Design the support for the truck's charging contacts. They sit in a plastic block, 212 mm long, 174 mm high and 20 mm thick, which the dock presses inwards with up to 400 N.

Datum: the front face of the steel bulkhead, and the floor. The block's middle is 108 mm ahead of the bulkhead and 670 mm up. Two M6 screws come through it from outside, 70 mm ahead of and behind its middle. Two live studs, 22 mm in diameter, stand 48 mm above and below the middle and pass 14 mm beyond the block's back, where cable lugs are bolted to them. They carry 51.2 V and 150 A, and both poles are isolated from the frame. The battery's case begins 116 mm inside the block's back. The studs' cables leave through a 70 mm hole in the bulkhead, its middle 44 mm inside the block's back and 670 mm up; the lip of its grommet reaches 3 mm past the hole's edge. 200 trucks a year, one each.

A flat plate behind the block, welded by its rear edge to the bulkhead, is enough. It is 6 mm S235, laser-cut to 214 x 174 mm, so it backs the whole block. The cable hole's edge is only 3 mm from the plate's inner face, and the grommet's lip fills that gap. So the 4 mm fillet weld on the inside stops 20 mm above and below the hole's middle. On the outside a fillet would hold the block off the plate, as the block's rear edge is only 2 mm from the bulkhead. There the plate's rear edge is bevelled 4 mm deep, and the weld fills the bevel over the full height and is ground flush. The model leaves this bevel out; it must be ground on before welding.

The dock's 400 N acts 108 mm from the weld: 43 N·m. Over 174 mm of 6 mm plate that is 41 MPa, and the plate gives about 0.3 mm, so the contacts stay square to the dock.

The live studs pass through two 44 mm holes. That leaves 11 mm of air all round a 22 mm stud, and room for the lug and its bolt. Between the holes 52 mm of plate remains. The block's screws go into two M6 threads cut in the plate, 140 mm apart; 6 mm gives six turns, plenty for a block that is pushed on and not pulled off. No loose nuts are needed behind, next to live parts.

The model, in build123d:

```python
"""Charge bracket. The bulkhead's front face is x = 1275, and ahead is -x; y = 0 is the block's back, and y points inwards; the floor is z = 0."""

import math
from build123d import *

Y = Vector(0, 1, 0)
SIDE = Plane.XZ
NEAR, FAR = SIDES = (-1, 1)
CUT = Mode.SUBTRACT
BULKHEAD_X = 1275
CHARGE_X = 1167
CHARGE_Z = 670
CHARGE_BLOCK = (212, 174, 20)
CONTACT_PITCH = 96
BLOCK_SCREW = 70
CHARGE_BRACKET_T = 6


def tan(degrees):
    return math.tan(math.radians(degrees))


def about(middle, size):
    return middle - size / 2, middle + size / 2


def oblong(us, vs, radius=0):
    return [(us[0], vs[0], radius), (us[1], vs[0], radius), (us[1], vs[1], radius), (us[0], vs[1], radius)]


def outline(plane, corners):
    """A sketch through corners (u, v) or (u, v, radius)."""
    with BuildSketch(plane) as sketch:
        with BuildLine():
            Polyline(*[c[:2] for c in corners], close=True)
        make_face()
        for u, v, radius in (c for c in corners if len(c) > 2 and c[2]):
            fillet(sketch.vertices().sort_by_distance((u, v, 0))[0], radius)
    return sketch.sketch


def prism(plane, corners, span, mode=Mode.ADD):
    """Extrudes an outline between two coordinates on the axis that is square to its plane."""
    axis = Vector(*map(abs, plane.z_dir))
    extrude(outline(Plane(axis * span[0], plane.x_dir, plane.z_dir), corners), span[1] - span[0], dir=axis, mode=mode)


def rod(d, starts, way, length, mode=Mode.ADD):
    with Locations(*[Plane(tuple(p), z_dir=way) for p in starts]):
        Cylinder(d / 2, length, align=(Align.CENTER, Align.CENTER, Align.MIN), mode=mode)


def hole(d, starts, way, depth, point=False):
    """Round holes; a blind one ends in the drill's point."""
    rod(d, starts, way, depth, CUT)
    if point:
        with Locations(*[Plane(Vector(p) + way * depth, z_dir=way) for p in starts]):
            Cone(d / 2, 0, d / 2 / tan(59), align=(Align.CENTER, Align.CENTER, Align.MIN), mode=CUT)


CONTACTS_Z = about(CHARGE_Z, CONTACT_PITCH)

with BuildPart() as part:
    prism(SIDE, oblong((CHARGE_X - CHARGE_BLOCK[0] / 2, BULKHEAD_X), about(CHARGE_Z, CHARGE_BLOCK[1])), (0, CHARGE_BRACKET_T))
    hole(44, [(CHARGE_X, 0, z) for z in CONTACTS_Z], Y, CHARGE_BRACKET_T)
    hole(6, [(CHARGE_X + s * BLOCK_SCREW, 0, CHARGE_Z) for s in SIDES], Y, CHARGE_BRACKET_T)

result = part.part
```
